- Thumb lever that locks a kickstand's sliding foot to its leg.
- Datum: axis of a 3 mm rivet in the foot, parallel to the leg's flat and 6 mm from it.
- Leg: notches 1.5 mm high, 6.5 wide and at least 3 mm deep. The engaged notch's centre lies 20.8 mm from the rivet, on a line slanted 20° toward the leg, and is cut square to that line.
- Foot: channel 14.6 mm wide, its floor 3.4 mm from the rivet toward the leg; a window 10.4 mm wide lets the lever reach the notch. The foot's sill, right beside the flat, pushes the lever along the leg with 300 N.
- That load must not reach the rivet.
- Spring: a 5.6 mm coil round the rivet, 8.7 mm long, lifts the thumb end.
- A thumb presses with 10 to 30 N, and 11° of turn must free the leg.
- Outdoors; 200,000 a year.

Strip steel suits this: S355, 1.2 mm thick, pierced, trimmed and folded in a progressive die, then case hardened against wear and zinc plated.

The back and two side walls form a channel 14 mm wide, with room for the spring's coil between the walls. The back's upper end bends in to make the tooth, 5 mm wide in the notch. Shear there is 300 / (5 x 1.2) = 50 MPa. Wider shoulders beside it rest on the leg's flat and set the depth.

The tooth lies square to the line from the rivet, so a push along the leg does not turn the lever open. The rivet holes are 3.4 mm, and that float lets the tooth settle on the sill and leave the rivet unloaded.

The thumb tail reaches 11 mm past the rivet. After 11° the side walls' heels meet the channel's floor, and by then the tooth stands about 1.7 mm clear of the flat.

The model, in CadQuery:

```python
"""Lock lever. The origin is on the rivet; the back lies along z, with the tail toward -z."""

from math import cos, radians, sin, tan
import cadquery as cq

LEG_FLAT = 6.5
CHANNEL_FLOOR = -9.1
RIVET_X = -12.5
LEVER_T, LEVER_WIDTH, LEVER_BEND_R, LEVER_BACK, LEVER_ANGLE, LEVER_TAIL = 1.2, 14, 1.2, 4.8, 16, 11
TAIL_CORNER = 3
LEVER_HOLE = 3.4  # the lever floats on its rivet, so that the tooth bears on the window's sill or lintel
LEVER_HEEL, LEVER_TOE, LEVER_EAR, LEVER_LIFT = 5, 15, 3.2, 11
TOOTH_WIDTH, TOOTH_RADIUS, TOOTH_TIP = 5, 20.2, 1  # from the rivet
TOOTH_SLANT = 20  # tooth and notches stand square to the line from the rivet, so that neither push nor pull lifts the lever


def polar(r, angle):
    """A point r away, so many degrees from the second axis toward the first."""
    return cq.Vector(r * sin(radians(angle)), r * cos(radians(angle)))


def turned(point, angle):
    x, z = point
    c, s = cos(radians(angle)), sin(radians(angle))
    return cq.Vector(x * c - z * s, x * s + z * c)


FLOOR_GAP = CHANNEL_FLOOR - RIVET_X
PAWL_WIDTH = LEVER_WIDTH - 2 * (LEVER_BEND_R + LEVER_T)
TOOTH_SHOULDER = -(RIVET_X + polar(TOOTH_RADIUS + LEVER_T, TOOTH_SLANT).x + LEG_FLAT) / cos(radians(TOOTH_SLANT))


def lever_point(x, z):
    """A point given from the rivet along the foot's axes, in the lever's own."""
    return turned((x, z), LEVER_ANGLE)


def lever_ear():
    # The free edge of the lever's side walls, whose heel stops it open
    return [turned((FLOOR_GAP, -LEVER_HEEL), LEVER_ANGLE - LEVER_LIFT), lever_point(LEVER_EAR, 0), lever_point(LEVER_EAR - 0.3, LEVER_TOE)]


def lever_tooth():
    # The inside corner and the tip of the pawl
    tip = turned((TOOTH_TIP, TOOTH_RADIUS), LEVER_ANGLE - TOOTH_SLANT)
    return cq.Vector(-LEVER_BACK, tip.y + (tip.x + LEVER_BACK) * tan(radians(TOOTH_SLANT - LEVER_ANGLE))), tip


back, half, outer = -LEVER_BACK - LEVER_T, LEVER_WIDTH / 2, LEVER_BEND_R + LEVER_T
(heel, middle, toe), (knee, tip) = lever_ear(), lever_tooth()

# back and tooth
over = knee + cq.Vector(-LEVER_T, LEVER_T * tan(radians(45 + (TOOTH_SLANT - LEVER_ANGLE) / 2)))
lever = (
    cq.Workplane("XZ")
    .polyline([(back, -LEVER_TAIL), (-LEVER_BACK, -LEVER_TAIL), knee, tip, tip + polar(LEVER_T, TOOTH_SLANT - LEVER_ANGLE), over])
    .close()
    .extrude(half, both=True)
    .edges(cq.selectors.NearestToPointSelector((knee.x, 0, knee.y)))
    .fillet(LEVER_BEND_R)
    .edges(cq.selectors.NearestToPointSelector((over.x, 0, over.y)))
    .fillet(outer)
)
plan = (
    cq.Workplane("XY", origin=(0, 0, -LEVER_TAIL))
    .box(20, PAWL_WIDTH, LEVER_TAIL + tip.y + 2, centered=(True, True, False))
    .edges("|X")
    .edges("<Z")
    .fillet(TAIL_CORNER)
)
lever = lever.intersect(plan)

# the shoulders beside the tooth bear on the leg's flat
shoulders = (
    cq.Workplane("XY", origin=(TOOTH_SHOULDER, 0, TOOTH_RADIUS))
    .pushPoints([(0, side * (TOOTH_WIDTH + PAWL_WIDTH) / 2) for side in (-1, 1)])
    .box(5, PAWL_WIDTH, 4 * LEVER_T, centered=(False, True, True))
    .edges("|Z")
    .fillet(0.3)
    .rotate((0, 0, 0), (0, 1, 0), TOOTH_SLANT - LEVER_ANGLE)
)
lever = lever.cut(shoulders)

# side walls
walls = (
    cq.Workplane("XY", origin=(back, 0, heel.y))
    .box(20, LEVER_WIDTH, toe.y - heel.y, centered=(False, True, False))
    .edges("|Z")
    .fillet(outer)
    .faces("|Z")
    .shell(-LEVER_T)
)
ears = (
    cq.Workplane("XZ")
    .polyline([(back, heel.y), heel, middle, toe, (back, toe.y)])
    .close()
    .moveTo(0, 0)
    .circle(LEVER_HOLE / 2)
    .extrude(half, both=True)
)

result = lever.union(walls.intersect(ears))
```
